Two joint motors of a robot arm stick out where people and loads pass. Each needs a cover that takes knocks and lets heat out. 100 a year; no money for metal dies.

Measured from the motor's mounting face, along its axis:
- Flange 174 mm square, 18 mm thick; frame 170 mm square behind it, to 195 mm.
- On one of the motors the arm's own face lies level with the mounting face and reaches 136 mm from the axis.
- Encoder, 80 mm across, to 225 mm.
- Two M6 threads in the motor's rear face at 195 mm, 62 mm either side of the axis. Spacer sleeves of 12 mm diameter and 32 mm length stand on them.
- A 23 mm cable socket leaves one side at 172.5 mm and reaches 109 mm from the axis. The cover must come off with the cable plugged in.
- Room: 220 mm square, 260 mm long.
- Indoor, painted.

A deep box at 100 a year with no die money is a sand casting, and A356 keeps it light on a moving arm.

The outside is 198 mm square at the rim and 233 mm long. Its sides lean 1.1° outside and 2.2° inside, so pattern and core draw. The wall therefore grows from 4 mm at the rim to about 8 at the closed end, and the 10 mm end, which freezes last, feeds the walls. Inside, 2 mm remain over the encoder.

The rim starts 4 mm from the mounting face, and so from the arm's face. A sand casting this deep can be 2 mm out: with a gap of only 1 mm, the rim could strike the arm 1 mm before the end meets the spacers. With 4 mm, at least 2 mm stay free.

A 50 mm wide slot runs from the rim to 25 mm past the socket's axis. The cover slides on over the plugged cable, and cool air enters there. It leaves by eight 18 mm holes in the end.

Two M6 screws clamp the end on the spacers. Their heads sit on 13 mm spots machined 2 mm deep, since a cast face is too rough to bear on. The same holds inside, where the end bears on the spacers: a 16 mm pad round each screw hole is cast 2 mm proud there and milled flush with the end's inner face. The program builds the finished part, on which these pads no longer stand out.

The part in CadQuery (millimetres):

```python
"""Motor cover."""

import cadquery as cq


def corners(u, v, centre=(0, 0)):
    """Places at plus and minus u and v; two of them if one is 0."""
    return [(centre[0] + a, centre[1] + b) for a in sorted({-u, u}) for b in sorted({-v, v})]


CLEAR = {3: 3.4, 4: 4.5, 5: 5.5, 6: 6.6, 8: 9, 10: 11, 12: 13.5, 16: 17.5, 20: 22}
VENT_D = 18
MAIN_SERVO_STATOR, MAIN_SERVO_BRAKE = 150, 45
COVER_W, COVER_L, COVER_T, COVER_END, COVER_SCREWS = 198, 237, 4, 10, corners(62, 0)
COVER_VENTS, COVER_SLOT = corners(60, 24) + corners(60, 52), 50
COVER_SPOT_D, COVER_SEAT = 13, COVER_L - 2  # spot faces under the screw heads
COVER_RIM = 4  # from the mounting face: the casting can be 2 out, and its rim must not strike the arm


def cover_lobe(inside=False):
    """The motor cover's outside or its room; z = 0 is the motor's flange face. The wall thickens toward the closed end, which feeds it."""
    wall = COVER_T * inside
    width = COVER_W - 2 * wall
    outline = cq.Sketch().rect(width, width).vertices().fillet(30 - wall)
    return (
        cq.Workplane("XY", origin=(0, 0, COVER_RIM))
        .placeSketch(outline)
        .extrude(COVER_L - COVER_END * inside - COVER_RIM, taper=2.2 if inside else 1.1)
        .faces(">Z")
        .edges()
        .fillet(18 - wall)
    )


def cover_slot():
    """Open to the rim, in the side where the socket leaves: the cover slides on over the plugged motor, and air comes in"""
    socket = MAIN_SERVO_STATOR + MAIN_SERVO_BRAKE / 2
    start = COVER_W / 2 - 20
    return (
        cq.Workplane("XZ", origin=(0, start, 0))
        .rect(COVER_SLOT, COVER_SLOT + 2 * socket)
        .extrude(start - COVER_W)
        .edges("|Y")
        .fillet(COVER_SLOT / 2 - 5)
    )


top = cq.Workplane("XY", origin=(0, 0, COVER_L))

cover = (
    cover_lobe()
    .cut(cover_lobe(inside=True))
    .copyWorkplane(top)
    .pushPoints(COVER_SCREWS)
    .cboreHole(CLEAR[6], COVER_SPOT_D, COVER_L - COVER_SEAT, depth=COVER_END)
    # The spacers' seats inside: a 16 mm pad round each screw hole, cast 2 proud and milled flush with the end's inner face
    .copyWorkplane(top)
    .pushPoints(COVER_VENTS)
    .hole(VENT_D, depth=COVER_END)
    .cut(cover_slot())
)

result = cover
```
